- Closes the grease pocket of a rack-and-pinion housing and carries a hydraulic valve.
- Datum: the pinion's axis, which meets the lid at its middle.
- Housing face: 124 mm wide, 216 mm high, with a 114 mm round pocket on the axis.
- Six M12 screws pass through lid and housing, 97 mm above and below the axis, at 0 and ±22 mm sideways.
- The valve is 70 mm wide and 90 mm high, centred on the axis. Two M8 screws, 33 mm above and below, reach 10 mm into the lid.
- An M8 × 1 grease nipple must reach the pocket and stay accessible beside the valve.
- The nearest moving part is 5.5 mm under the lid.
- Rain and dust; 60 a year.

A flat plate does this job, set on sealant and held by the screws that clamp the housing anyway. It is laser-cut from 10 mm S355, tapped, tumbled and painted.

The valve screws fix the thickness. They reach 10 mm in, so a 10 mm plate gives them a full thread of 1.25 diameters, and their ends stay flush with the inside, away from the moving part.

The nipple has a narrow place to go. The valve covers 35 mm to each side and the pocket ends at 57 mm. At 46 mm from the axis its thread opens into the pocket and its hexagon clears the valve by 6.5 mm. The plate is as wide as the housing and stands 4 mm over it at top and bottom.

The part in build123d (millimetres):

```python
"""Swivel lid. Set on flange sealant; the pocket under it is packed with grease through the nipple."""

from build123d import *

CLEAR = {3: 3.4, 4: 4.5, 5: 5.5, 6: 6.6, 8: 9, 10: 11, 12: 13.5}
GREASE_NIPPLE_D = 8  # thread, major diameter
BLOCK_W = 124
BLOCK_H = 216
BLOCK_LID_T = 10
BLOCK_BOLTS = [(x, y) for x in (-22, 0, 22) for y in (-97, 97)]
NIPPLE_AT, NIPPLE_THREAD = (46, 0), (GREASE_NIPPLE_D, 1)
SWIVEL_VALVE_BOLTS = 66
CUT = Mode.SUBTRACT


def bore_through(d, *points, plane=Plane.XY):
    """Holes right through the piece in hand, square to the plane."""
    with Locations(*[plane.location * Pos(*point) for point in points]):
        Cylinder(d / 2, 3000, mode=CUT)


with BuildPart() as part:
    with BuildSketch():
        RectangleRounded(BLOCK_W, BLOCK_H + 8, 6)
    extrude(amount=BLOCK_LID_T)
    bore_through(CLEAR[12], *BLOCK_BOLTS)
    bore_through(8, (0, SWIVEL_VALVE_BOLTS / 2), (0, -SWIVEL_VALVE_BOLTS / 2))
    bore_through(NIPPLE_THREAD[0], NIPPLE_AT)

result = part.part
```
